This stand carries the right end of a sprayer's hose reel and much around it. Positions are (forward of rear axle, above floor), in mm.

Its inner face is 136 from the centre line. The rail below is 30 wide, its middle 105 out, its top 310 up; M8 at −20, 54 and 520 forward.

Reel bearing (263, 630): body 52, three M8 on a 71.5 circle, the first 80° up from forward. Winding-screw bush 28 at (19, 490), with M5 20 before and behind. Guide rod M6 (19, 450).

M6: control box (160, 905), (340, 905); panel (58.4, 599.6), (97, 629.2).

M5: inner guard (−31, 335), (−31, 420); chain guard (87.3, 349.6), (204, 565.1); cable bar (352, 672), (378, 672).

Drum brake M12 (263, 418).

The bearing takes 400 N down, 230 N rearward. Wet; 30 a year.

All these points except the rail's bolts lie in one upright plane, so one laser-cut plate holds them in true relation without a jig. It is 2.5 mm S235, painted.

A single fold makes the foot, 46.5 mm wide, which reaches inward over the rail. The three M8 holes are in it, open to a socket from above. The rearward 230 N act 320 mm above the foot. Over the 540 mm between the end bolts that lifts with only 136 N.

The plate is broad at the foot, 580 mm, and narrows to 260 mm at the top, where only the control box hangs. Three windows with rounded corners save weight between the bearing, the winding screw and the box.

The bearing gets a 56 mm opening and three 9 mm holes. The cable bar's holes are 6.4 mm for clinch nuts, so its screws go in from outside without a spanner behind.

CAD program (CadQuery, mm):

```python
"""Right stand. x points outward from the plate's inner face, which is 136 from the centre line; y points forward from the rear axle, z up from the floor."""

from math import atan2, cos, degrees, radians, sin
import cadquery as cq

SIDES = (-1, 1)
CLEAR = {5: 5.5, 6: 6.6, 8: 9, 12: 12.5}
CLINCH_HOLE = {5: 6.4}
FOAM_GAP = 4
TYRE_D = 260
AXLE_Z = TYRE_D / 2
HOUSING_HOLE = 56
HOUSING_BOLT_R = 71.5 / 2
HOUSING_ANGLE = 80
RAIL = 30
RAIL_X = 105
RAIL_Z = 295
RAIL_TOP = RAIL_Z + RAIL / 2
REEL_Y = 263
REEL_Z = 630
STAND_X, STAND_T, STAND_FOOT = 136, 2.5, 92
STAND_LINE = [(-45, RAIL_TOP), (535, RAIL_TOP), (535, 345, 20), (390, 680, 60), (390, 930, 15), (130, 930, 15), (130, 690, 60), (-45, 530, 30)]
STAND_WINDOWS = [[(175, 860, 20), (175, 700, 20), (345, 700, 20), (345, 860, 20)], [(120, 400, 15), (235, 400, 20), (235, 510, 20), (185, 510, 20)],
                 [(305, 395, 15), (355, 395, 15), (355, 550, 15), (305, 550, 15)]]
STAND_BOLT_Y = (-20, 54, 520)  # each is open to a socket from above, and its nut under the rail is clear of the sprayer's battery tub
DRAG_AT = (REEL_Y, REEL_Z - 212)
TIE_BAR_Z = 672
TIE_BAR_BOLTS = [(y, TIE_BAR_Z) for y in (352, 378)]
GUARD_SCREWS = [(235, 25), (480, 22)]
WIND_Y = 19
WIND_Z = 490
GUIDE_ROD_DROP = 40
BUSH_BOLT_R = 20
SCREEN_SCREWS = [(-31, z) for z in (335, 420)]
HOOD_WALL = 4
HOOD_REAR = -156
KNEE_Z = 660
DESK_ANGLE = 47
DESK_AT = 90
CHEEK_BOLTS = [(12, -190), (60, -198)]
BOX_REAR = 130
BOX_FRONT = 370
BOX_Y = (BOX_REAR + BOX_FRONT) / 2
BOX_BOLTS = [(BOX_Y + s * 90, 905) for s in SIDES]


def sheet(corners):
    """A flat sheet on the YZ plane from corners (y, z) or (y, z, radius)."""
    body = cq.Workplane("YZ").polyline([c[:2] for c in corners]).close().extrude(STAND_T)
    for y, z, r in [c for c in corners if len(c) > 2]:
        body = body.edges(cq.selectors.NearestToPointSelector((STAND_T / 2, y, z))).fillet(r)
    return body


def placed(location, points):
    """The (y, z) of points given in the YZ plane of a location."""
    return [(location * cq.Location((0, u, v))).toTuple()[0][1:] for u, v in points]


# Points given along and across the reel's chain, from its first wheel
REEL_CHAIN = cq.Location((0, 0, AXLE_Z), (1, 0, 0), degrees(atan2(REEL_Z - AXLE_Z, REEL_Y)))
GUARD_HOLES = placed(REEL_CHAIN, GUARD_SCREWS)
DESK = cq.Location((0, HOOD_REAR, KNEE_Z), (1, 0, 0), DESK_ANGLE) * cq.Location((0, DESK_AT, 0))
PANEL = DESK * cq.Location((0, 0, -HOOD_WALL - FOAM_GAP))
CONSOLE_BOLTS = placed(PANEL, CHEEK_BOLTS)
HOUSING_BOLTS = [(REEL_Y + HOUSING_BOLT_R * cos(radians(a)), REEL_Z + HOUSING_BOLT_R * sin(radians(a)))
                 for a in (HOUSING_ANGLE, HOUSING_ANGLE + 120, HOUSING_ANGLE + 240)]

heel = RAIL_TOP + 12
rear, front = STAND_LINE[0][0], STAND_LINE[1][0]
bend = STAND_T  # inner radius
outer = bend + STAND_T

foot = (
    cq.Workplane("XZ", origin=(0, front, 0))
    .moveTo(STAND_FOOT - STAND_X, RAIL_TOP)
    .lineTo(STAND_T - outer, RAIL_TOP)
    .tangentArcPoint((STAND_T, RAIL_TOP + outer), relative=False)
    .lineTo(STAND_T, heel)
    .lineTo(0, heel)
    .lineTo(0, RAIL_TOP + outer)
    .tangentArcPoint((-bend, RAIL_TOP + STAND_T), relative=False)
    .lineTo(STAND_FOOT - STAND_X, RAIL_TOP + STAND_T)
    .close()
    .extrude(front - rear)
    .copyWorkplane(cq.Workplane("XY", origin=(0, 0, RAIL_TOP)))
    .pushPoints([(RAIL_X - STAND_X, y) for y in STAND_BOLT_Y])
    .circle(CLEAR[8] / 2)
    .cutBlind(STAND_T)
)

plate = sheet([(rear, heel), (front, heel), *STAND_LINE[2:]])
for window in STAND_WINDOWS:
    plate = plate.cut(sheet(window))

for d, centres in [
    (HOUSING_HOLE, [(REEL_Y, REEL_Z)]),
    (CLEAR[8], HOUSING_BOLTS),
    (28.1, [(WIND_Y, WIND_Z)]),
    (CLEAR[5], [(WIND_Y + s * BUSH_BOLT_R, WIND_Z) for s in SIDES]),
    (CLEAR[6], [(WIND_Y, WIND_Z - GUIDE_ROD_DROP), *BOX_BOLTS, *CONSOLE_BOLTS]),
    (CLEAR[5], SCREEN_SCREWS),
    (CLEAR[5], GUARD_HOLES),
    (CLINCH_HOLE[5], TIE_BAR_BOLTS),
    (CLEAR[12], [DRAG_AT]),
]:
    plate = plate.cut(cq.Workplane("YZ").pushPoints(centres).circle(d / 2).extrude(STAND_T))

result = plate.union(foot)
```
